A robot arm hangs from a short linear axis. This part joins the guide blocks above it to the arm's carriage and the gearmotor below. Datum: its centre, x across the rails, y along the travel.

- Four guide blocks at x ±78, y ±170; each has M5 threads, 6 mm deep, on 32 × 36 mm.
- Gearbox: pilot Ø60 at (0, −80), M6 threads on a 64 mm square.
- Carriage: M8 screws from below at x ±122, y ±80, ±110, ±160 and ±190.
- Oiler pin M8 at (−6, −136.5); cable bracket M6 at (−122, 25) and (−122, 95).
- Sensor bracket: two M6 screws in the −y end, at x −112 and −80.
- Travel is ±330 mm. Rubber buffers 90 mm wide, centred on x = 5, have their faces 525 mm from mid-travel and must be met 1 mm past each end. Each sits on an end stop 94 mm wide, also centred on x = 5, with its face at 555 mm; the plate must clear the stop as the buffer gives.
- Thrust 2,700 N; tilting moment 398 N m.
- 30 a year.

The main neighbours bolt on from above and below, so a flat 6061-T6 plate of 266 × 440 × 15 mm does the job. The laser cuts the outline; the mill bores the gearbox seat and works the holes from both faces, then, with the plate on end, the sensor bracket's two. It is then anodised.

The guide screws are sunk 6 mm, which leaves 9 mm under their heads. An M5 × 14 then enters the blocks by 5 of their 6 mm. The M8 threads run through all 15 mm, nearly twice their diameter in aluminium.

Each end has a notch 100 mm wide and 26 mm deep. Its floor lies at y = ±194, so at 330 mm of travel it stands at 524 mm, 1 mm short of the buffer. Without the notches the plate would strike 26 mm earlier and cost that much stroke at each end.

CAD program (build123d, mm):

```python
"""Slide plate. Z = 0 is its underside."""

import math
from types import SimpleNamespace as Sizes
from build123d import *

PITCH = {2.5: 0.45, 3: 0.5, 4: 0.7, 5: 0.8, 6: 1, 8: 1.25, 10: 1.5, 12: 1.75}  # ISO 261
TAP_DRILL = {2.5: 2.05, 3: 2.5, 4: 3.3, 5: 4.2, 6: 5, 8: 6.8, 10: 8.5, 12: 10.2}
CLEAR = {2.5: 2.9, 3: 3.4, 4: 4.5, 5: 5.5, 6: 6.6, 8: 9, 10: 11, 12: 13.5}  # ISO 273
SINK = {2.5: 5.5, 3: 6.5, 4: 8, 5: 10, 6: 11, 8: 15, 10: 18}  # DIN 974 counterbores
LEAD = 0.5  # lead-in chamfer
DOWN = Rot(180, 0, 0)
FROM_Y = Rot(90, 0, 0)
STROKE = 330
GUIDE = Sizes(x=78, long=1110, wide=20, high=17.5, stack=30, pitch=60, thread=6, block=(44, 78), block_y=170, holes=(32, 36))  # size 20 profile rail
RACK = Sizes(module=2, teeth=24, face=20, back=20, count=140, y=-80, pitch=125, hole=7, backlash=0.02)  # ground
OILER = Sizes(teeth=18, pitches=9, axle=12, collar=16)  # a soaked felt pinion oils the rack; the oil can reaches it over the slide plate's end
SLIDE_PLATE = Sizes(wide=266, long=440, thick=15, screws=[(x, y) for x in (-122, 122) for y in (-190, -160, -110, -80, 80, 110, 160, 190)])


def corners(points):
    """A face through points (x, y); a third number rounds that corner."""
    with BuildSketch() as face:
        with BuildLine():
            ends = []
            for a, b, c in zip(points[-1:] + points[:-1], points, points[1:] + points[:1]):
                at, back, on = Vector(b[:2]), (Vector(a[:2]) - Vector(b[:2])).normalized(), (Vector(c[:2]) - Vector(b[:2])).normalized()
                radius, half = b[2] if len(b) > 2 else 0, math.radians(back.get_angle(on)) / 2
                ends.append((at + back * radius / math.tan(half), at + on * radius / math.tan(half)))
                if radius:
                    ThreePointArc(ends[-1][0], at + (back + on).normalized() * radius * (1 / math.sin(half) - 1), ends[-1][1])
            for (_, start), (end, _) in zip(ends, ends[1:] + ends[:1]):
                if (end - start).length > 1e-6:
                    Line(start, end)
        make_face()
    found = face.sketch.face()
    return found if found.normal_at().Z > 0 else -found


def section(*points, lead=LEAD):
    """Half the section of a round piece through (diameter, z), its outside corners chamfered."""
    ring = [Vector(d / 2, z) for d, z in points]
    sense = sum(a.cross(b).Z for a, b in zip(ring, ring[1:] + ring[:1]))
    outline = []
    for a, b, c in zip(ring[-1:] + ring[:-1], ring, ring[1:] + ring[:1]):
        size = min(lead, (b - a).length * 0.4, (c - b).length * 0.4)
        if size >= 0.1 and b.X > 0 and (b - a).cross(c - b).Z * sense > 0 and abs((b - a).normalized().dot((c - b).normalized())) < 0.01:
            outline += [b + (a - b).normalized() * size, b + (c - b).normalized() * size]
        else:
            outline.append(b)
    return Face(Wire.make_polygon([(p.X, 0, p.Y) for p in outline]))


def round_solid(*points):
    return Solid.revolve(section(*points, lead=0), 360, Axis.Z)


def tapped(size, depth, through=False):
    """A thread, plain at its major diameter; a blind one is drilled three pitches deeper."""
    pilot = [] if through else [(TAP_DRILL[size], -depth), (TAP_DRILL[size], -depth - 3 * PITCH[size])]
    add(round_solid((0, 0), (size, 0), (size, -depth), *pilot, (0, pilot[-1][1] if pilot else -depth)), mode=Mode.SUBTRACT)


def counterbored(size, depth, sunk):
    add(round_solid((0, 0), (SINK[size], 0), (SINK[size], -sunk), (CLEAR[size], -sunk), (CLEAR[size], -depth), (0, -depth)), mode=Mode.SUBTRACT)


def seat(d, depth):
    """A bore with a lead-in."""
    add(round_solid((0, 0), (d + 2 * LEAD, 0), (d, -LEAD), (d, -depth), (0, -depth)), mode=Mode.SUBTRACT)


def grid_of(x, y, z=0):
    return [Pos(i * x / 2, j * y / 2, z) for i in (-1, 1) for j in (-1, 1)]


RACK_PITCH = math.pi * RACK.module
PINION_R = RACK.module * RACK.teeth / 2
OILER_SPOT = (RACK.module * OILER.teeth / 2 - PINION_R, RACK.y - OILER.pitches * RACK_PITCH)
STOP = Sizes(size=(94, 20, 43), x=5, y=STROKE + SLIDE_PLATE.long / 2 + 15, screws=25, sunk=15)
BUFFER = Sizes(wide=90, high=20, long=30, z=-33, notch=(100, 26))  # it stops the driven carriage from full speed, and the carriage's flange passes under it
BLOCK_SPOTS = [(i * GUIDE.x, j * GUIDE.block_y) for i in (-1, 1) for j in (-1, 1)]
GEARBOX = Sizes(side=80, high=95, reach=55, drop=50, pilot=60, screws=64, shaft=20, motor=150, motor_screws=63.6)
BRACKET_SCREWS = [(-122, 25), (-122, 95)]
SENSOR_PLATE = Sizes(x=(-155, -64), drop=66, thick=10, screws=(-112, -80))


def slide_outline():
    """A notch at each end meets the buffer and clears the end stop."""
    x, y, (wide, deep) = SLIDE_PLATE.wide / 2, SLIDE_PLATE.long / 2, BUFFER.notch
    end = [(x, y, 10), (STOP.x + wide / 2, y), (STOP.x + wide / 2, y - deep, 4), (STOP.x - wide / 2, y - deep, 4), (STOP.x - wide / 2, y), (-x, y, 10)]
    return corners(end + [(u, -v, *r) for u, v, *r in end[::-1]])


t = SLIDE_PLATE.thick
with BuildPart() as plate:
    extrude(slide_outline(), t)
    with Locations([Pos(x, y) * at * DOWN for x, y in BLOCK_SPOTS for at in grid_of(*GUIDE.holes)]):
        counterbored(5, t, 6)
    with Locations([(x, y, t) for x, y in (*SLIDE_PLATE.screws, OILER_SPOT)]):
        tapped(8, t, through=True)
    with Locations([(x, y, t) for x, y in BRACKET_SCREWS]):
        tapped(6, t, through=True)
    with Locations(Pos(0, RACK.y) * DOWN):
        seat(GEARBOX.pilot, t)
    with Locations([Pos(0, RACK.y) * at for at in grid_of(GEARBOX.screws, GEARBOX.screws, t)]):
        counterbored(6, t, 7)
    with Locations([Pos(x, -SLIDE_PLATE.long / 2, t / 2) * FROM_Y for x in SENSOR_PLATE.screws]):
        tapped(6, 13)

result = plate.part
```
